Four of these hang a server fan on a sheet-metal wall, which makes 800,000 a year. They must keep metal and frame apart and damp vibration.

Heights are from the frame's outer face. On one side is the fan's flange, 4 mm thick with a 4.5 mm hole; a second flange begins 34 mm in. On the other side is the wall, 0.8 to 1.2 mm thick with a 5 mm hole. Both holes share one axis. Behind the wall there is 15 mm of room.

The fan weighs up to 300 g and must stay on under a 20 g shock, which is 15 N a mount. A technician then pulls it off the wall by hand, without tools, and the mounts should leave with the fan. Fitting is by hand too, from either side. The air is at 50 °C.

The part must squeeze through holes smaller than itself and spring out again, so it is rubber: EPDM, which stands the warm air. It is compression moulded, parted along its axis.

A cushion, 10.6 mm across and 1.8 mm thick, separates frame and wall. The neck in the flange is 3.7 mm long, so the 4 mm flange is squeezed by 0.3 mm and doesn't rattle.

Behind the flange sits a 6.4 mm barb with a square back. Behind the wall is a 6.8 mm cone with a sloped back. The slope takes up the range of wall thickness and lets that end go first. I estimate 52 to 99 N to release it, well above 15 N; this needs a test, because the barb's range may overlap. All four at once would take 208 to 396 N, too much for a straight pull by hand, so the technician must rock the fan off corner by corner; the test must show that a hand can do this too.

A 3.4 mm stem with a thicker end runs out on each side, to pull the part through. The outer one ends 13.7 mm from the frame and has three fins behind the cone.

CAD program (FreeCAD, mm):

```python
"""Mount. The flange is squeezed between z = 0 and the tail's barb, the fan wall between cushion and finned cone.

The cone sits in the wider hole and has a sloped back, which takes up the wall's thickness and lets go first when the fan is pulled."""

import FreeCAD as App
import Part
from FreeCAD import Vector

FLANGE = 4
HOLE_D = 4.5
CUSHION_D, CUSHION_T, BARB_D, BARB_LAND, CONE_L = 10.6, 1.8, 6.8, 1, 2.5
MOUNT_OUT, MOUNT_IN, STEM_D, KNOB_D, KNOB_L, FINS, FIN_L, FIN_T = 13.7, 17, 3.4, 4, 2.8, 3, 6, 1
KNOB_DIMPLE_D, KNOB_DIMPLE = 1.8, 0.2
WALL_HOLE_D, WALL_NECK, WALL_RAMP = 5, 0.6, 0.7  # for a fan wall of 0.8 to 1.2 sheet
TAIL_BARB_D, SQUEEZE = 6.4, 0.3  # the barb behind the flange, and its grip

stem, knob, neck, barb = STEM_D / 2, KNOB_D / 2, FLANGE - SQUEEZE, -CUSHION_T - WALL_NECK - WALL_RAMP
cone = barb - BARB_LAND
half = [
    (0, -MOUNT_OUT), (knob, -MOUNT_OUT), (knob, 0.8 * KNOB_L - MOUNT_OUT), (stem, KNOB_L - MOUNT_OUT), (stem, cone - CONE_L), (BARB_D / 2, cone), (BARB_D / 2, barb),
    (WALL_HOLE_D / 2, barb + WALL_RAMP), (WALL_HOLE_D / 2, -CUSHION_T), (CUSHION_D / 2, -CUSHION_T), (CUSHION_D / 2, 0), (HOLE_D / 2, 0), (HOLE_D / 2, neck),
    (TAIL_BARB_D / 2, neck), (TAIL_BARB_D / 2, FLANGE + BARB_LAND), (stem, FLANGE + BARB_LAND + CONE_L), (stem, MOUNT_IN - KNOB_L), (knob, MOUNT_IN - 0.8 * KNOB_L),
    (knob, MOUNT_IN), (0, MOUNT_IN),
]
profile = Part.Face(Part.makePolygon([Vector(x, 0, z) for x, z in half + half[:1]]))
mount = profile.revolve(Vector(0, 0, 0), Vector(0, 0, 1), 360)

circles = [e for e in mount.Edges if isinstance(e.Curve, Part.Circle)]
cushion_rims = [e for e in circles if abs(e.Curve.Radius - CUSHION_D / 2) < 1e-6]
end_rims = [e for e in circles if min(abs(e.Curve.Center.z + MOUNT_OUT), abs(e.Curve.Center.z - MOUNT_IN)) < 1e-6]
mount = mount.makeFillet(0.6, cushion_rims + end_rims)
mount = mount.cut(Part.makeCone(KNOB_DIMPLE_D / 2, KNOB_DIMPLE_D / 4, KNOB_DIMPLE, Vector(0, 0, -MOUNT_OUT)))

outline = [(0, cone), (0, cone - FIN_L), (stem - 0.1, cone - FIN_L), (BARB_D / 2 - 0.1, cone), (0, cone)]
fin = Part.Face(Part.makePolygon([Vector(x, -FIN_T / 2, z) for x, z in outline])).extrude(Vector(0, FIN_T, 0))
for k in range(FINS):
    mount = mount.fuse(fin.rotated(Vector(0, 0, 0), Vector(0, 0, 1), 90 + k * 360 / FINS))

result = mount.removeSplitter()
Part.show(result)
```
